Behind the brake of a robot joint, the motor shaft needs a holder for its encoder magnet. The same part must clamp the rear bearing's inner ring, through the brake's hub, against 120 N of thrust. It turns at 3,025 rpm.

Distances are from the shaft's rear end, positive toward the motor:
- Shaft thread M22 x 1: 0 to 3.5 mm, where the brake hub's face lies (24 mm bore; outside, a 27.5 mm square with its corners turned to 30 mm).
- Magnet ring 41 x 56 x 1 mm, bonded: its read face at -2.7 mm.
- Fixed brake plate, 32 mm bore: from 2 mm on. Three screw heads, 3.8 mm across on a 53 mm circle, reach back to 0.
- A slow second encoder hub, 34 mm across, fills the centre up to -0.6 mm.
- A fixed wall of 57.2 mm bore surrounds the magnet.

It must come off for brake repairs. Allow for 1,000 a year.

One piece serves as magnet holder and shaft nut, so the magnet needs no fastening of its own on the shaft. It is turned from 7075, whose strength suits a thread only 3.5 mm long. The clamping face and the thread are cut in one chucking, so the face pulls up square.

The shape steps round its neighbours. A 26.5 mm boss goes through the brake plate to the hub. The web behind it is 47 mm across, which passes inside the three screw heads with about 1 mm. Only then does the rim widen to the magnet's 56 mm, 0.5 mm behind the heads.

A 40.95 mm pilot centres the magnet. It is 0.8 mm high, so it stays 0.2 mm below the read face. A 39 mm recess leaves 2.5 mm round the second encoder's hub.

Two 2 mm holes on a 30 mm circle take a pin spanner, for tightening and for repairs. Low-strength thread locker keeps the nut tight when the shaft reverses, and still lets the spanner undo it: at about 5 N/mm² over the thread it adds some 13 N m, or 0.4 kN on each pin. A medium grade holds about four times as hard, which could break the pins or tear the 1.5 mm web.

CAD program (build123d, mm):

```python
"""Motor encoder hub. Also the shaft's nut, tightened by a pin spanner.

z = 0 is the rear end of the magnet's pilot, 2.5 mm behind the shaft's rear end; z points toward the motor.
"""

from build123d import *

EDGE = 0.3
GLUE_PLAY = 0.05
COVER_H = 22
REAR_Z = 2  # the joint's rear face; names in _Z are heights in the joint, not in this part
HOUSING_Z = REAR_Z + COVER_H
CARRIER_FLANGE_H = 3
CARRIER_Z = HOUSING_Z - CARRIER_FLANGE_H
BRAKE_SEAT = 10.5
BRAKE_H = 5.8
BRAKE_SHEET = 1.5
AIR_GAP = 0.2
DISC_T = 1.5
SPACER_L = DISC_T + BRAKE_SHEET + AIR_GAP
BRAKE_Z = CARRIER_Z + BRAKE_SEAT - BRAKE_H
DISC_Z = BRAKE_Z - SPACER_L
SHAFT_Z = 19
NUT_THREAD = 22
MOTOR_MAGNET = (41, 56)
MAGNET_H = 1
MAGNET_PILOT_H = 0.8
CHIP_H = 0.9
READ_GAP = 0.4
LAND_H = 6
MOUNT_POST_H = 7
MOUNT_Z = REAR_Z + LAND_H
ENCODER_T = 1
ENCODER_Z = MOUNT_Z + MOUNT_POST_H - ENCODER_T
MAGNET_Z = ENCODER_Z + ENCODER_T + CHIP_H + READ_GAP
NUT_Z = MAGNET_Z + MAGNET_H - MAGNET_PILOT_H
NUT_RECESS_D, NUT_WEB_D, NUT_BOSS_D, NUT_WEB_T, NUT_RIM_T, SPANNER_PCD, SPANNER_HOLE_D = 39, 47, 26.5, 1.5, 1.2, 30, 2


def circle_of(diameter, angles, z=0, down=False):
    """Places on a bolt circle, each with its x outward; down turns them to face the rear."""
    return [Rot(0, 0, a) * Pos(diameter / 2, 0, z) * Rot(180 * down, 0, 0) for a in angles]


def evenly(count):
    return [k * 360 / count for k in range(count)]


def corners(rows):
    """The (radius, z) points of a closed half section given as rows (diameter, z) or (diameter, z, chamfer)."""
    points = [Vector(row[0] / 2, row[1]) for row in rows]
    result = []
    for k, (row, point) in enumerate(zip(rows, points)):
        neighbours = (points[k - 1], points[(k + 1) % len(points)])
        result += [point + (n - point).normalized() * row[2] for n in neighbours] if len(row) > 2 else [point]
    return [(p.X, p.Y) for p in result]


def section(rows):
    with BuildSketch(Plane.XZ) as sketch:
        with BuildLine():
            Polyline(corners(rows), close=True)
        make_face()
    return sketch.sketch


NUT_WEB = SHAFT_Z - NUT_Z
NUT_H = DISC_Z - NUT_Z
NUT_ROWS = [
    (NUT_RECESS_D, 0), (MOTOR_MAGNET[0] - GLUE_PLAY, 0, 0.2), (MOTOR_MAGNET[0] - GLUE_PLAY, MAGNET_PILOT_H), (MOTOR_MAGNET[1], MAGNET_PILOT_H),
    (MOTOR_MAGNET[1], MAGNET_PILOT_H + NUT_RIM_T, 0.2), (NUT_WEB_D, MAGNET_PILOT_H + NUT_RIM_T), (NUT_WEB_D, NUT_WEB + NUT_WEB_T, EDGE), (NUT_BOSS_D, NUT_WEB + NUT_WEB_T),
    (NUT_BOSS_D, NUT_H, 0.2), (NUT_THREAD, NUT_H), (NUT_THREAD, NUT_WEB), (NUT_RECESS_D, NUT_WEB)]

with BuildPart() as part:
    revolve(section(NUT_ROWS), Axis.Z)
    with Locations(circle_of(SPANNER_PCD, evenly(2))):
        Hole(SPANNER_HOLE_D / 2)

result = part.part
```
